Fingers and crop must stay out of a long roller chain that links two axles of a greenhouse robot, and the chain's upper run needs two adjustable shoes to lie on. Measured from the middle of a 38.1 mm side rail's underside, the chain is 17 mm wide, centred 37.5 mm outboard, and runs 7.6 to 84.5 mm below; the axles lie 46 mm below at ±451 mm along, with bearings and sprocket hubs inboard of the chain, and move 4.5 mm outwards for tensioning. M5 threads sit in the rail at 0 and ±300 mm, the shoes (30 mm diameter, 27 mm long, M8 thread) belong at ±150 mm with their axes 26 to 36 mm below, a skirt with its outer face 54 mm outboard ends 69.5 mm below, and nothing may hang lower than 96 mm; 50 a year, in damp air.

A trough hung from the rail covers the chain from below and gives the shoes a wall to bolt to. It is one blank of 1.52 mm steel, laser-cut, bent and powder-coated.

- **Section:** 33 mm wide outside, which leaves 6.5 mm on each side of the chain. The floor's underside is 89.5 mm below the rail, with room inside for a 3 mm wear strip under the slack run.
- **Outer wall:** 18 mm high and flush with the skirt's outer face. It stops 2 mm short of the skirt, so no finger fits between.
- **Inner wall:** full height, with a flange on top for three screws. Vertical slots, 9 mm wide with 10 mm of travel, set the shoes.
- **Ends:** closed by 85 mm walls, 50 mm beyond the axles, which narrow above the outer wall to pass 2 mm inside the skirt. For the last 130 mm the inner wall is 85 mm high too and has no flange, because the bearings sit there. A notch in it, 60 mm wide and open at the top, lets the sprocket's hub pass as the guard goes up. End walls of 18 mm and an inner wall of 14 mm would be simpler, but would leave the chain and its sprocket open to fingers and crop from under the robot: 75.5 mm high over those 130 mm, and above the end wall.
- **Covers:** the notch and the top of each end need a cover, which is asked of the axles' designer; the robot must not run without both. Each is an angle of the same sheet, 86 mm high and 130 mm long, that lies on the inner wall's inboard face. A lid folded from its top edge, 30 mm wide, lies 5 mm above the chain; without it, a finger that comes up between rail and skirt could reach over the end to the sprocket. The cover has a 53 mm hole for the 50 mm sprocket hub, centred 45 mm below its top and 51 mm from its outer end, and goes on the axle before the sprocket. Two M4 x 6 screws hold it to clinch nuts in the inner wall, through 10 mm slots that follow the axle's 4.5 mm; they end 3.5 mm short of the chain.

The 6.5 mm screw holes take up the welded frame's error.

The part in CadQuery (millimetres):

```python
"""Chain guard. A trough round the long chain; its outer wall rises to the skirt's edge, and its ends to the lids of the axles' covers.

x runs outboard from the inner wall's inboard face, which lies 21 outboard of the rail's middle; z runs up from the floor's underside, 89.53 below the rail."""

import math
import cadquery as cq

sheet, sheet_r = 1.52, 1.52  # covers, and their inside bend radius
plate = 9.53  # the pad between the rail and each bearing
clear = {3: 3.4, 4: 4.5, 5: 5.5, 6: 6.6, 8: 9, 10: 11}
clinch_hole = {4: 5.4, 5: 6.4}
body_w = 750
skirt_z = 60
pad_z = 120
frame_under = pad_z + plate
side_x = 321
belly_z = 40
guard_screws_y = (-300, 0, 300)
chain_pitch = 12.7
chain_half = 5.9
teeth = 16
long_links = 71
axle_y = long_links * chain_pitch / 2
block_h = 36.5
axle_z = pad_z - block_h
sprocket_r = chain_pitch / 2 / math.sin(math.pi / teeth)
guard_x = 342
end_h = 85  # the walls' height at the ends, under the covers' lids
hub_notch = (-28, 32)  # from the axle, which moves 4.5 outwards
cover_screw_y, cover_screw_z = 39.5, 20  # each side of the axle, and above the floor's underside
shoe_d = 30
shoe_y = 150
shoe_travel = 10
shoe_z = axle_z + sprocket_r - chain_half - shoe_d / 2


def block(xs, ys, zs):
    """A box between limits."""
    return (
        cq.Workplane("XY")
        .box(abs(xs[1] - xs[0]), abs(ys[1] - ys[0]), abs(zs[1] - zs[0]))
        .translate((sum(xs) / 2, sum(ys) / 2, sum(zs) / 2))
    )


def both(half):
    return (-half, half)


h, w, half, lip, bend = frame_under - belly_z, body_w / 2 - guard_x, axle_y + 50, skirt_z - belly_z - 2, sheet + sheet_r

trough = (
    cq.Workplane("XZ")
    .moveTo(side_x - guard_x - 14, h - sheet)
    .lineTo(-sheet_r, h - sheet)
    .tangentArcPoint((sheet_r, -sheet_r))
    .lineTo(0, bend)
    .tangentArcPoint((bend, -bend))
    .lineTo(w - bend, 0)
    .tangentArcPoint((bend, bend))
    .lineTo(w, lip)
    .lineTo(w - sheet, lip)
    .lineTo(w - sheet, bend)
    .tangentArcPoint((-sheet_r, -sheet_r))
    .lineTo(bend, sheet)
    .tangentArcPoint((-sheet_r, sheet_r))
    .lineTo(sheet, h - bend)
    .tangentArcPoint((-bend, bend))
    .lineTo(side_x - guard_x - 14, h)
    .close()
    .extrude(half - bend, both=True)
)
ends = (
    cq.Workplane("YZ", origin=(bend, 0, 0))
    .moveTo(-half, lip)
    .lineTo(-half, bend)
    .tangentArcPoint((bend, -bend))
    .lineTo(half - bend, 0)
    .tangentArcPoint((bend, bend))
    .lineTo(half, lip)
    .lineTo(half - sheet, lip)
    .lineTo(half - sheet, bend)
    .tangentArcPoint((-sheet_r, -sheet_r))
    .lineTo(bend - half, sheet)
    .tangentArcPoint((-sheet_r, sheet_r))
    .lineTo(sheet - half, lip)
    .close()
    .extrude(w - 2 * bend)
)
piece = trough.union(ends)

for s in (-1, 1):
    piece = (
        piece
        .cut(block((-50, sheet), (s * (axle_y - 80), s * half), (end_h, h)))  # clears the pillow blocks' pads and the cover's lid
        .cut(block((-50, sheet), [s * (axle_y + y) for y in hub_notch], (14, end_h)))  # clears the sprocket's hub
        .union(block((bend, w - 4.5), (s * (half - sheet), s * half), (bend, end_h)))  # the end wall, which passes inside the skirt
    )

cover_holes = (  # for the cover's nuts
    cq.Workplane("YZ")
    .pushPoints([(s * axle_y + y, cover_screw_z) for s in (-1, 1) for y in both(cover_screw_y)])
    .circle(clinch_hole[4] / 2)
    .extrude(sheet)
)
shoe_slots = (
    cq.Workplane("YZ")
    .pushPoints([(y, shoe_z - belly_z + shoe_travel / 2 - 2) for y in both(shoe_y)])
    .slot2D(shoe_travel + clear[8], clear[8], 90)
    .extrude(sheet)
)
guard_holes = (
    cq.Workplane("XY", origin=(0, 0, h))
    .pushPoints([(side_x - guard_x, y) for y in guard_screws_y])
    .circle((clear[5] + 1) / 2)
    .extrude(-sheet)
)

result = piece.cut(cover_holes).cut(shoe_slots).cut(guard_holes)
```
